Each hip drive of a powered exoskeleton needs a fixed body that holds motor, gearbox and driver board, sheds about 6 W, keeps water out (IP54) and passes 11 N·m to the waist, together with the 38 N at the thigh that cause it; 1,000 a year. On the hip axis, z outward, neck at 90°: two 8 × 16 × 5 mm bearings from z 9.7; a keyed stator, bore 39 mm, z 11 to 18, in a 65 mm rotor; a 76.4 mm gearbox flange at z 22, set in sealant, M2.5 screws on radius 35.6 at 60, 120, 240 and 300°, a 3 mm dowel at 90°; a 56 mm board at z 6.1, M2 screws on radius 24.5 at 30, 150 and 270°, and on it a 6 mm sensor that stands up to z 19.5 on radius 14.6 at 270°; a lid at z 1.5, M2 sealing screws on radius 31.2 at 45° and every 90°, with a 68 × 1.5 mm sponge ring; a 36 mm wide bracket lapping at z 7.5, 51 to 71 mm up the neck, with M3 screws (±9, 56.5 and 65.5), 3 mm pins (±12.8, 61) and a 4 mm cable, whose slit rubber grommet fills its channel from 33.2 to 51 mm up the neck, with a flat top at z 2.5.

Bearings, stator and gearbox must share one axis. I mill the body from aluminium 6061-T6 and cut all their seats in the first set-up; the driver's side follows in the second. The metal also carries the winding's heat outward.

A floor 1.3 mm thick parts the motor from the board, with openings for the motor's leads and the board's sensor. From it rise a hub for the bearings and a tube, 1.2 mm thick, with a keyway for the stator. The drum is 80 mm across, which leaves 1.8 mm of wall round the motor; this wall thickens inward only at the gearbox's screws and dowel, and clears the rotor there by 0.7 mm.

The neck ends in two prongs, each 14.8 mm wide, and the cable lies between them in an open channel, so that it goes in with its plug on. The 38 N at the thigh also load the hip axis, 61 mm from the lap's pins, which adds up to 2.3 N·m to the 11. The pins take these 13.3 N·m over 25.6 mm, or 520 N each. A groove 1 mm deep squeezes the sponge ring by a third. Where the cable's channel cuts the groove, the ring lies on the grommet's flat top. The lid's screws stand inside the ring, so each needs an O-ring under its head.

CAD program (CadQuery, mm):

```python
"""Hip housing."""

import math
import cadquery as cq

PITCH = {2: 0.4, 2.5: 0.45, 3: 0.5, 5: 0.8}     # ISO 261 coarse threads
LID_THREAD = (2, 4.8)
CASE_THREAD = (2.5, 6.8)
TIGHT = 0.02
SLIP = 0.02
LEAD = 0.3
DRUM_R, RIM_Z, SEAM_Z, BEVEL_H, BEVEL_ANGLE = 40, 1.5, 23, 6, 30
BEVEL_W = BEVEL_H * math.tan(math.radians(BEVEL_ANGLE))
NECK_W, NECK_Z, NECK_END, NECK_BLEND = 36, 14.5, 51, 14
LAP_L, LAP_Z, LAP_SLOT = 20, 7.5, 6.4           # half lap to the bracket
LAP_SCREWS = [(x, NECK_END + y) for x in (-9, 9) for y in (5.5, 14.5)]
LAP_PINS = [(x, NECK_END + LAP_L / 2) for x in (-12.8, 12.8)]
LAP_PIN_D = 3
BAY_R, BAY_Z, FLOOR_Z, MOTOR_BAY_R = 33.2, 7.5, 8.8, 38.2
SEAL_R = 34.75
SEAL_W = 2
SEAL_DEPTH = 1
LID_PCR = 31.2
LID_ANGLES = (45, 135, 225, 315)
DRIVER_Z = 6.1
DRIVER_PCR = 24.5
DRIVER_ANGLES = (30, 150, 270)
DRIVER_POST_R = 2.2
WINDOW_PCR, WINDOW_D, VENT_PCR, VENT_D = 27.4, 9.5, 14.6, 7.2    # openings in the floor: windows for the leads, and vents, one of which passes the sensor
HUB_R, HUB_BORE, ROTOR_BEARING, ROTOR_BEARING_Z = 9.6, 14, (8, 16, 5), 9.7      # bearing 688
ROTOR_SEAT = (ROTOR_BEARING[1] + SLIP) / 2                      # both outer rings are bonded, which keeps the rotor in when the hub is warm
HUB_TOP, STATOR_TUBE, STATOR_LEDGE = ROTOR_BEARING_Z + 2 * ROTOR_BEARING[2], 1.2, 0.8
STATOR_BORE = 39
STACK_Z = (11, 18)
STATOR_SEAT, STATOR_KEY = STATOR_BORE / 2 - 0.02, 4             # its key turns its leads to the windows
CASE_Z = 22
CASE_PCR = 35.6
CASE_ANGLES = (60, 120, 240, 300)
CASE_DOWEL_ANGLE = 90
CASE_DOWEL_DEPTH = 6.6
DOWEL_D = 3


def sin(a):
    return math.sin(math.radians(a))


def cos(a):
    return math.cos(math.radians(a))


def polar(r, a, z=0):
    return cq.Vector(r * cos(a), r * sin(a), z)


def around(r, angles):
    return [polar(r, a) for a in angles]


def level(z):
    return cq.Workplane("XY", origin=(0, 0, z))


def underside():
    """The rim's plane, looking down; its x axis is reversed."""
    return cq.Workplane(cq.Plane(origin=(0, 0, RIM_Z), xDir=(-1, 0, 0), normal=(0, 0, -1)))


def oblong(width, y0, y1, z, height, r=2.1):
    """A block centred on x = 0, with rounded upright edges."""
    block = cq.Workplane("XY").box(width, y1 - y0, height, centered=(True, False, False))
    return block.edges("|Z").fillet(r).translate((0, y0, z))


def turned(*profile):
    """A solid of revolution about z, from points (r, z)."""
    return cq.Workplane("XZ").polyline(profile).close().revolve(360, (0, 0, 0), (0, 1, 0))


def drill_point(d):
    return d / 2 * cos(59) / sin(59)


def drilled(d, depth):
    """A blind hole that goes down from z = 0."""
    return turned((0, 0), (d / 2, 0), (d / 2, -depth), (0, -depth - drill_point(d)))


def tap_drill(d, depth):
    """Diameter and depth of the drill for a blind thread."""
    return d - PITCH[d], depth + 1.5 * PITCH[d] + 0.1


def tapped(d, depth):
    core, deep = tap_drill(d, depth)
    return turned((0, 0), (d / 2, 0), (d / 2, -depth), (core / 2, -depth), (core / 2, -deep), (0, -deep - drill_point(core)))


def placed(tool, plane, points):
    """Copies of a tool at these points of a workplane."""
    return plane.pushPoints(points).eachpoint(lambda loc: tool.val().moved(loc), True)


def with_bosses(z, r, pcr, boss_r, angles, blend_r):
    """A round room with bosses on its wall, blended for the cutter."""
    spread = math.degrees(math.acos(((r - blend_r) ** 2 + pcr ** 2 - (boss_r + blend_r) ** 2) / (2 * (r - blend_r) * pcr)))
    angles = sorted(angles)
    start = polar(r, angles[0] - spread)
    room = level(z).moveTo(start.x, start.y)
    for a, after in zip(angles, [*angles[1:], angles[0] + 360]):
        centres = [polar(r - blend_r, a + way * spread) for way in (-1, 1)]
        feet = [c + (polar(pcr, a) - c).normalized() * blend_r for c in centres]
        mids = [c + (c.normalized() + (foot - c).normalized()).normalized() * blend_r for c, foot in zip(centres, feet)]
        room = (
            room.threePointArc(mids[0], feet[0])
            .threePointArc(polar(pcr - boss_r, a), feet[1])
            .threePointArc(mids[1], polar(r, a + spread))
            .threePointArc(polar(r, (a + after) / 2), polar(r, after - spread))
        )
    return room.close()


def housing_outline(z, inset):
    """The drum, blended into its neck."""
    r = DRUM_R + NECK_BLEND
    turn = math.degrees(math.acos((NECK_W / 2 + NECK_BLEND) / r))
    x, y = r * cos(turn), r * sin(turn)         # centre of the blend
    w, end = NECK_W / 2 - inset, NECK_END + LAP_L
    drum, blend = DRUM_R - inset, NECK_BLEND + inset
    mid_x, mid_y = x - blend * cos(turn / 2), y - blend * sin(turn / 2)
    foot_x, foot_y = drum * cos(turn), drum * sin(turn)
    return (
        level(z)
        .moveTo(-w, end)
        .lineTo(-w, y)
        .threePointArc((-mid_x, mid_y), (-foot_x, foot_y))
        .threePointArc((0, -drum), (foot_x, foot_y))
        .threePointArc((mid_x, mid_y), (w, y))
        .lineTo(w, end)
        .close()
    )


def driver_bay():
    return with_bosses(RIM_Z, BAY_R, LID_PCR, 2.4, LID_ANGLES, 3).extrude(BAY_Z - RIM_Z)


def motor_bay():
    return with_bosses(FLOOR_Z, MOTOR_BAY_R, CASE_PCR, 2.4, (*CASE_ANGLES, CASE_DOWEL_ANGLE), 4.2).extrude(CASE_Z - FLOOR_Z)


def lap_slot():
    return oblong(LAP_SLOT, NECK_END, NECK_END + 2 * LAP_L, 0, NECK_Z)


def harness_channel():
    """Open toward the wearer (-z), so that the harness is laid in with its plug on."""
    return oblong(LAP_SLOT, BAY_R - 4, NECK_END + 4, 0, BAY_Z)


def stator_keyway():
    return oblong(STATOR_KEY + 0.3, STATOR_SEAT - 5, STATOR_SEAT + 4, STACK_Z[0], STACK_Z[1] - STACK_Z[0])


def make_hip_housing():
    housing = housing_outline(RIM_Z + BEVEL_H, 0).extrude(NECK_Z - RIM_Z - BEVEL_H)
    bevel = cq.Solid.makeLoft([housing_outline(RIM_Z, BEVEL_W).val(), housing_outline(RIM_Z + BEVEL_H, 0).val()], True)
    housing = housing.union(cq.Workplane(obj=bevel))
    housing = housing.union(level(NECK_Z).circle(DRUM_R).extrude(SEAM_Z - NECK_Z))

    # two prongs lap into the bracket, and the harness lies between them
    lap = cq.Workplane("XY").box(2 * NECK_W, 2 * LAP_L, NECK_Z, centered=(True, False, False))
    housing = housing.cut(lap.translate((0, NECK_END, LAP_Z)))
    housing = housing.cut(lap_slot()).cut(harness_channel())
    housing = housing.cut(level(0).pushPoints(LAP_PINS).circle(LAP_PIN_D / 2).extrude(LAP_Z))
    # the seats of ISO 10642 screws
    housing = (
        housing.copyWorkplane(underside())
        .pushPoints(LAP_SCREWS)
        .cskHole(3.2, 2 * 1.12 * 3, 90, depth=LAP_Z - RIM_Z)
    )

    # driver bay, with the board's three posts and the lid's seal groove
    housing = housing.cut(driver_bay())
    posts = around(DRIVER_PCR, DRIVER_ANGLES)
    housing = housing.union(level(DRIVER_Z).pushPoints(posts).circle(DRIVER_POST_R).extrude(BAY_Z - DRIVER_Z))
    housing = housing.cut(level(RIM_Z).circle(SEAL_R + SEAL_W / 2).circle(SEAL_R - SEAL_W / 2).extrude(SEAL_DEPTH))

    # motor bay, with the stator's tube, the bearing hub and the gear case's register
    housing = housing.cut(motor_bay())
    housing = housing.cut(level(CASE_Z).circle(MOTOR_BAY_R).extrude(SEAM_Z - CASE_Z))
    tube, ledge = STATOR_SEAT - STATOR_TUBE, STATOR_SEAT + STATOR_LEDGE
    housing = housing.union(turned(
        (tube, FLOOR_Z), (ledge, FLOOR_Z), (ledge, STACK_Z[0]), (STATOR_SEAT, STACK_Z[0]),
        (STATOR_SEAT, STACK_Z[1] - LEAD), (STATOR_SEAT - LEAD, STACK_Z[1]), (tube, STACK_Z[1]),
    ))
    housing = housing.cut(stator_keyway())
    housing = housing.union(level(FLOOR_Z).circle(HUB_R).extrude(HUB_TOP - FLOOR_Z))
    housing = housing.cut(turned(
        (0, BAY_Z), (HUB_BORE / 2, BAY_Z), (HUB_BORE / 2, ROTOR_BEARING_Z), (ROTOR_SEAT, ROTOR_BEARING_Z),
        (ROTOR_SEAT, HUB_TOP - LEAD), (ROTOR_SEAT + LEAD, HUB_TOP), (0, HUB_TOP),
    ))
    housing = housing.cut(level(BAY_Z).polarArray(WINDOW_PCR, 0, 360, 6).circle(WINDOW_D / 2).extrude(FLOOR_Z - BAY_Z))
    housing = housing.cut(level(BAY_Z).polarArray(VENT_PCR, 30, 360, 6).circle(VENT_D / 2).extrude(FLOOR_Z - BAY_Z))
    housing = housing.cut(level(DRIVER_Z).pushPoints(posts).circle(1).extrude(FLOOR_Z - DRIVER_Z))
    housing = housing.cut(placed(tapped(*LID_THREAD), underside(), around(LID_PCR, LID_ANGLES)))
    housing = housing.cut(placed(tapped(*CASE_THREAD), level(CASE_Z), around(CASE_PCR, CASE_ANGLES)))
    dowel = drilled(DOWEL_D - TIGHT, CASE_DOWEL_DEPTH)
    return housing.cut(dowel.translate(polar(CASE_PCR, CASE_DOWEL_ANGLE, CASE_Z)))


result = make_hip_housing()
```
